A drone's batteries are changed through an opening in the top of its body. Design the lid. Coordinates: x aft, y from the centreline, z up from the ground.

- The opening reaches down both flanks. Seen from the side, its edge runs through (x, z) = (-368, 356), (-346, 331), (-225, 329) and (-176, 376), with 8 mm corners, and goes straight up from both ends.
- The lid lies flush with the body, whose crown rises from z 363 to about 381 along it.
- It rests on a ledge 6 mm wide and 1.5 mm thick, 1.1 mm under the outer face. At the front, over 24 mm of width, the ledge is only 3.5 mm wide.
- Two magnets, 8 x 3 mm, lie in the ledge's rear with their faces at z 365, x -197, y ±32.
- A separate fore-and-aft handle bar, about 120 mm long, 16 wide and 7 high, must be gripped with fingers, without standing proud of the body.
- One hand opens it without tools. It must stay shut at 28 m/s.
- Batteries below reach z 254.
- Yearly need: 120.

The lid combines a curved skin, a deep grip and magnet seats. Sintered PA12 makes all of that in one piece without a tool, which suits 120 a year.

The skin is 1 mm thick and follows the body, with a 0.4 mm gap all round. The grip is a tapered recess about 25 mm deep under the handle bar, so fingers reach below it while the bar stays within the body's outline. Its floor, near z 342, is far above the batteries.

A tongue 20 mm wide reaches 3 mm under the narrow part of the front ledge. That holds the front against suction without a catch. Its top slopes 25°, so it slides free as the rear is lifted. At the rear, two 11 mm bosses hold magnets that meet those in the ledge at z 365.

The part in CadQuery (millimetres):

```python
"""Hatch. A tongue at the front goes under the ledge, and two magnets hold the rear. The tongue's top slopes, so that it slides out as the rear is lifted"""

import math
import cadquery as cq

SIDES = (-1, 1)  # left, right
GLUE = 0.1  # bond line
SEAM = 0.4  # gap round lids
POD = [(-622, 3, 212, 218, 215, 2, 2, 0), (-620, 8, 208, 224, 215, 2.2, 2, 0), (-613, 17, 202, 235, 216, 2.7, 2.1, 0.03), (-598, 29, 194, 250, 218, 3.6, 2.2, 0.06),
       (-560, 48, 183, 277, 223, 4.8, 2.4, 0.1), (-510, 63, 176, 306, 231, 5.4, 2.6, 0.13), (-457, 73, 172, 332, 239, 5.4, 2.7, 0.16), (-400, 80, 170, 355, 247, 5, 2.8, 0.19),
       (-360, 83, 170, 364, 252, 4.4, 2.8, 0.19), (-300, 86, 170, 367, 255, 3.7, 2.8, 0.17), (-220, 87, 170, 373, 258, 3.3, 2.8, 0.14), (-140, 87, 171, 388, 262, 3, 2.8, 0.14),
       (-50, 86, 172, 402, 268, 2.9, 2.8, 0.14), (20, 84, 173, 400, 274, 2.9, 2.8, 0.13), (110, 77, 174, 383, 284, 2.9, 2.8, 0.1), (200, 65, 175, 370, 295, 2.9, 2.7, 0.08),
       (290, 49, 178, 358, 306, 2.7, 2.5, 0.04), (335, 42, 182, 352, 311, 2.5, 2.3, 0), (357, 38, 195, 349, 313, 2.4, 2.2, 0), (368, 36, 236, 347, 313, 2.3, 2.1, 0),
       (378, 33, 266, 345, 313, 2.1, 2, 0), (390, 30, 283, 343, 313, 2, 2, 0)]
SHELL = 1
POD_DRAFT = math.tan(math.radians(1.5))  # at crown and keel
HATCH = [(-368, 420), (-368, 356), (-346, 331), (-225, 329), (-176, 376), (-176, 420)]  # seen from the side
LEDGE_LAP = 7
TONGUE, TONGUE_LEDGE = (10, 3, 360.7, 25), 3.5  # the hatch's tongue: half width, reach under the ledge, top, slope; the ledge is narrower there
DISH = [(343, -312, -240, 19, 13), (378, -356, -188, 44, 24)]  # grip recess: z, front, rear, half width at the front and at the rear
HATCH_MAGNETS, HATCH_MAGNET_Z, MAGNET = [(-197, side * 32) for side in SIDES], 365, (8, 3)


def fair(rows, count):
    """Rows at even steps, on curves that pass through the given ones and never overshoot them."""
    steps = [math.hypot(b[0] - a[0], max(abs(v - u) for u, v in zip(a[1:4], b[1:4]))) ** 0.7 for a, b in zip(rows, rows[1:])]
    rates = [[(v - u) / h for u, v in zip(a, b)] for a, b, h in zip(rows, rows[1:], steps)]
    slopes = [rates[0], *([2 * p * q / (p + q) if p * q > 0 else 0 for p, q in zip(a, b)] for a, b in zip(rates, rates[1:])), rates[-1]]
    out = []
    for i in range(count):
        s, k = i * sum(steps) / (count - 1), 0
        while k < len(steps) - 1 and s > steps[k]:
            s, k = s - steps[k], k + 1
        t, h = s / steps[k], steps[k]
        out.append([(1 + 2 * t) * (1 - t) ** 2 * a + t * (1 - t) ** 2 * h * p + t * t * (3 - 2 * t) * b + t * t * (t - 1) * h * q for a, b, p, q in zip(rows[k], rows[k + 1], slopes[k], slopes[k + 1])])
    return out


def pod_side(x, half, low, high, mid, above, below, lean, count=8):
    """Points up the right side of one fuselage section, from keel to crown."""
    quarters = []
    for reach, power, slant in ((low - mid, below, 0), (high - mid, above, lean)):
        fine = []
        for k in range(201):
            t = k * math.pi / 400
            r = (abs(math.cos(t)) ** power + math.sin(t) ** power) ** (1 / power)
            c, s = math.cos(t) / r, math.sin(t) / r
            y = half * c * (1 - slant * s * s)
            fine.append(cq.Vector(x, y, mid + (reach - math.copysign(POD_DRAFT * y, reach)) * s))
        run = [0]
        for a, b in zip(fine, fine[1:]):
            run.append(run[-1] + (b - a).Length)
        points = [fine[0]]
        for k in range(1, count):
            s = run[-1] * k / count
            i = sum(r <= s for r in run) - 1
            points.append(fine[i] + (fine[i + 1] - fine[i]) * ((s - run[i]) / (run[i + 1] - run[i])))
        quarters.append([*points, cq.Vector(x, 0, mid + reach)])
    return quarters[0][:0:-1] + quarters[1]


def pod_net():
    """The right side of the fuselage as a net of points, each with its outward normal."""
    net = [pod_side(*row) for row in fair(POD, 49)]
    flip = lambda p: cq.Vector(p.x, -p.y, p.z)
    out = []
    for i, row in enumerate(net):
        ring = [flip(row[1]), *row, flip(row[-2])]
        out.append([(p, (ring[j + 2] - ring[j]).cross(net[min(i + 1, len(net) - 1)][j] - net[max(i - 1, 0)][j]).normalized()) for j, p in enumerate(row)])
    return out


def pod(depth, x0, x1):
    """The fuselage's body between x0 and x1 and a little beyond, depth under its skin."""
    wires, net = [], pod_net()
    places = [row[0][0].x for row in net]
    rows = net[max(sum(x <= x0 for x in places) - 2, 0):sum(x <= x1 for x in places) + 2]
    for row in rows:
        side = pod_arc(row, depth, row is rows[0] or row is rows[-1])
        wires.append(cq.Wire.assembleEdges([side, side.mirror("XZ")]))
    return cq.Workplane(obj=cq.Solid.makeLoft(wires))


def pod_arc(row, depth, flat):
    """The right side of a section, from keel to crown; a flat one stays in its plane."""
    side = [p - (cq.Vector(0, n.y, n.z) * (1 / max(1 - n.x ** 2, 0.3)) if flat else n) * depth for p, n in row]
    side[0], side[-1] = (cq.Vector(q.x, 0, q.z) for q in (side[0], side[-1]))
    ways = [cq.Vector(0, 1, POD_DRAFT) * (side[1] - side[0]).Length, cq.Vector(0, -1, POD_DRAFT) * (side[-1] - side[-2]).Length]
    return cq.Edge.makeSpline(side, tangents=ways, parameters=list(range(len(side))), scale=False)


def dish(grow):
    """The grip recess in the hatch."""
    sketches = []
    for (z, front, rear, wide, narrow), drop in zip(DISH, (grow, 0)):
        x0, x1 = front - 2 * grow, rear + 2 * grow
        y0, y1 = wide + 1.3 * grow, narrow + 1.3 * grow
        outline = cq.Sketch().polygon([(x0, -y0), (x1, -y1), (x1, y1), (x0, y0), (x0, -y0)]).vertices().fillet(10 + grow)
        sketches.append(outline.moved(cq.Location((0, 0, z - drop))))
    return cq.Workplane("XY").placeSketch(*sketches).loft(ruled=True)


def hatch_pod(depth):
    return pod(depth, HATCH[0][0] - LEDGE_LAP, HATCH[-1][0] + LEDGE_LAP)


lip, (half, reach, top, slope) = HATCH[0][0] + TONGUE_LEDGE, TONGUE
tip = top - (reach + 1) * math.tan(math.radians(slope))

block = (
    cq.Workplane("XZ", origin=(0, 120, 0))
    .polyline(HATCH).close()
    .offset2D(-SEAM, "intersection")
    .extrude(240)
    .edges("|Y").fillet(8 - SEAM)
)
tongue = (
    cq.Workplane("XZ", origin=(0, half, 0))
    .polyline([(lip + 1, 370), (lip + 1, top), (lip - reach, tip), (lip - reach, tip - 2), (lip + 5, tip - 2), (lip + 5, 370)]).close()
    .extrude(2 * half)
)
magnets = cq.Workplane("XY", origin=(0, 0, HATCH_MAGNET_Z)).pushPoints(HATCH_MAGNETS)
bosses = magnets.circle((MAGNET[0] + 3) / 2).extrude(385 - HATCH_MAGNET_Z)
pockets = (
    cq.Workplane("XY", origin=(0, 0, HATCH_MAGNET_Z))
    .pushPoints(HATCH_MAGNETS)
    .circle((MAGNET[0] + GLUE) / 2)
    .extrude(MAGNET[1])
)

hatch = (
    block
    .cut(hatch_pod(SHELL))
    .union(dish(SHELL))
    .union(tongue)
    .union(bosses)
    .cut(pockets)
    .intersect(hatch_pod(0))
    .cut(dish(0))
)

result = hatch
```
